Wanted: the inner frame of a delivery robot's head, 1,000 a year.

Datum: the rear face of the spine's top plate, which is 116 mm wide, midway along its M5 threads at x = ±30 and ±48; y points rearward, z up.
- Spine tubes: behind that face, ending at z = -18.
- Front shell: 3.5 mm screws from behind at x = ±85, z = 5, its bosses ending at y = 0.
- Display: 229 × 149 × 10 mm, front centred at y = 27, z = 107, leaning back 24°; M3 threads behind at ±82, ±50.
- Computer board: behind the display on the same axis, holes at ±55, ±35; needs air and a display lead.
- Crown: bosses on z = 182 at x = ±82, y = 90; two aerial leads pass nearby.
- Rear shell: M3 screws from behind at x = ±45, y = 106, z = 162.

Stay within 210 mm width. A 250 N blow lands downward at y = 142.

Every neighbour sits on one of four planes: upright at the spine, leaning at the display, level under the crown, upright again at the back. One 4 mm steel sheet, 190 mm wide, with three bends gives all four, so no joints add up errors.

The blow gives 250 N × 142 mm = 35.5 Nm at the spine. At the screws only the 116 mm that lie on the spine's plate count. Less the 24 mm notch and four 5.5 mm holes, that leaves 70 mm: 35,500 / (70 × 4² / 6) is about 190 MPa. The narrowest part of the leaning panel sees about 100 MPa. S235 yields at 235 MPa and bears both, at the screws with a factor of 1.2.

The panel holds the display in front and the board behind on pressed-in standoffs. These keep the board 6 mm off the panel, so that air reaches both its faces. An 84 × 56 mm window, closed in front by the display, deepens that gap to 10 mm, and a slot below passes the display's lead. A notch at the foot lets wiring through to the front shell.

The level top takes the crown's screws and two aerial leads. A 30 mm lip turns down behind, tapped M3 for the rear shell.

The part in CadQuery (millimetres):

```python
"""Head frame. Carries display, board, bezel (the front shell), crown and cover (the rear shell), and bolts to the spine.
The brief's datum lies at x = 0, y = -236, z = 1080 here; the axes point the same way."""

import math
import cadquery as cq

SIDES = (-1, 1)
CLEARANCE = {3: 3.4, 4: 4.5, 5: 5.5, 6: 6.6, 8: 9}


def pairs(*spots):
    """Each spot on the left and on the right."""
    return [(side * x, *rest) for x, *rest in spots for side in SIDES]


def corners(x, y):
    return pairs((x, -y), (x, y))


SCREEN_Y = -209
SCREEN_Z = 1187
SCREEN_TILT = 24
slope = math.tan(math.radians(SCREEN_TILT))
SCREEN = cq.Plane(origin=(0, SCREEN_Y, SCREEN_Z), xDir=(1, 0, 0), normal=(0, -1, slope))
DISPLAY_T = 10
DISPLAY_SCREWS = corners(82, 50)
WINDOW_Z = 1088
FRAME_W, FRAME_T, FRAME_TOP, FRAME_REAR, FRAME_LIP = 190, 4, 1262, -130, 30
FRAME_VENT, DISPLAY_LEAD = (84, 56), (-25, -58)
CHIN_SCREWS, HEAD_SCREWS = pairs((85, 1085)), pairs((30, 1080), (48, 1080))
NAPE_SCREWS = pairs((45, 1242))  # from the cover into the frame's lip
CROWN_SCREWS = pairs((82, -146))
ANTENNA_LEADS = pairs((18, -148))
TABLET_SCREWS = corners(55, 35)
TUBE_Y = -216
TUBE_DEPTH = 40
TUBE_TOP = 1062
TUBE_FRONT = TUBE_Y - TUBE_DEPTH / 2
LEAD_NOTCH_W = 38
HEAD_GROMMET_D = 10
STANDOFF_D = 4.2


def rounded_outline(spots):
    """An outline through corners (x, y, radius)."""
    points = [spot[:2] for spot in spots]
    sketch = cq.Sketch().polygon(points + points[:1])
    for x, y, radius in spots:
        if radius:
            sketch = sketch.reset().vertices(cq.selectors.NearestToPointSelector((x, y, 0))).fillet(radius)
    return sketch.reset()


def rounded_rect(w, h, r):
    return cq.Sketch().rect(w, h).vertices().fillet(r).reset()


def bent(line, t, r):
    """The side view of a sheet t thick along a centre line, with bends of inner radius r."""
    points = [cq.Vector(*p) for p in line]
    normals = [cq.Vector(0, 0, 1).cross(b - a).normalized() for a, b in zip(points, points[1:])]
    faces = []
    for side in SIDES:
        spots = []
        for p, a, b in zip(points, normals[:1] + normals, normals + normals[-1:]):
            q, turn = p + (a + b) * (side * t / 2 / (1 + a.dot(b))), a.cross(b).z
            spots.append((q.x, q.y, 0 if abs(turn) < 1e-9 else r if turn * side > 0 else r + t))
        faces += spots[::-side]
    return rounded_outline(faces)


def across(y):
    """The workplane at y that looks forward, with x to the right and its y up."""
    return cq.Workplane("XZ", origin=(0, y, 0))


FRAME_BACK = cq.Plane(SCREEN.toWorldCoords((0, 0, -DISPLAY_T - FRAME_T)), SCREEN.xDir, SCREEN.zDir)

t, middle = FRAME_T, SCREEN.toWorldCoords((0, 0, -DISPLAY_T - FRAME_T / 2))
y0, y1, z1 = TUBE_FRONT + t / 2, FRAME_REAR - t / 2, FRAME_TOP - t / 2
line = [
    (y0, TUBE_TOP + 8),
    (y0, middle.z + (y0 - middle.y) / slope),
    (middle.y + (z1 - middle.z) * slope, z1),
    (y1, z1),
    (y1, FRAME_TOP - FRAME_LIP),
]
frame = cq.Workplane("YZ").placeSketch(bent(line, t, t)).extrude(FRAME_W / 2, both=True)

frame = frame.cut(
    cq.Workplane(FRAME_BACK)
    .pushPoints(DISPLAY_SCREWS).circle(CLEARANCE[3] / 2)
    .pushPoints(TABLET_SCREWS).circle(STANDOFF_D / 2)
    .extrude(t)
)
frame = frame.cut(
    cq.Workplane(FRAME_BACK)
    .placeSketch(
        rounded_rect(*FRAME_VENT, 12),  # deepens the air gap before the board; the display closes its front
        rounded_rect(30, 14, 6).moved(cq.Location(cq.Vector(*DISPLAY_LEAD))),
    )
    .extrude(t)
)

frame = frame.cut(
    across(TUBE_FRONT + t)
    .pushPoints(CHIN_SCREWS).circle(4 / 2)
    .pushPoints(HEAD_SCREWS).circle(CLEARANCE[5] / 2)
    .extrude(t)
)
frame = frame.cut(
    across(TUBE_FRONT + t)
    .placeSketch(
        rounded_rect(LEAD_NOTCH_W - 14, 40, 4).moved(cq.Location(cq.Vector(0, WINDOW_Z - 15)))  # for the camera's lead
    )
    .extrude(t)
)

frame = frame.cut(
    cq.Workplane("XY", origin=(0, 0, FRAME_TOP))
    .pushPoints(CROWN_SCREWS).circle(4 / 2)
    .pushPoints(ANTENNA_LEADS).circle(HEAD_GROMMET_D / 2)
    .extrude(-t)
)
frame = frame.cut(across(FRAME_REAR).pushPoints(NAPE_SCREWS).circle(3 / 2).extrude(t))

result = frame
```
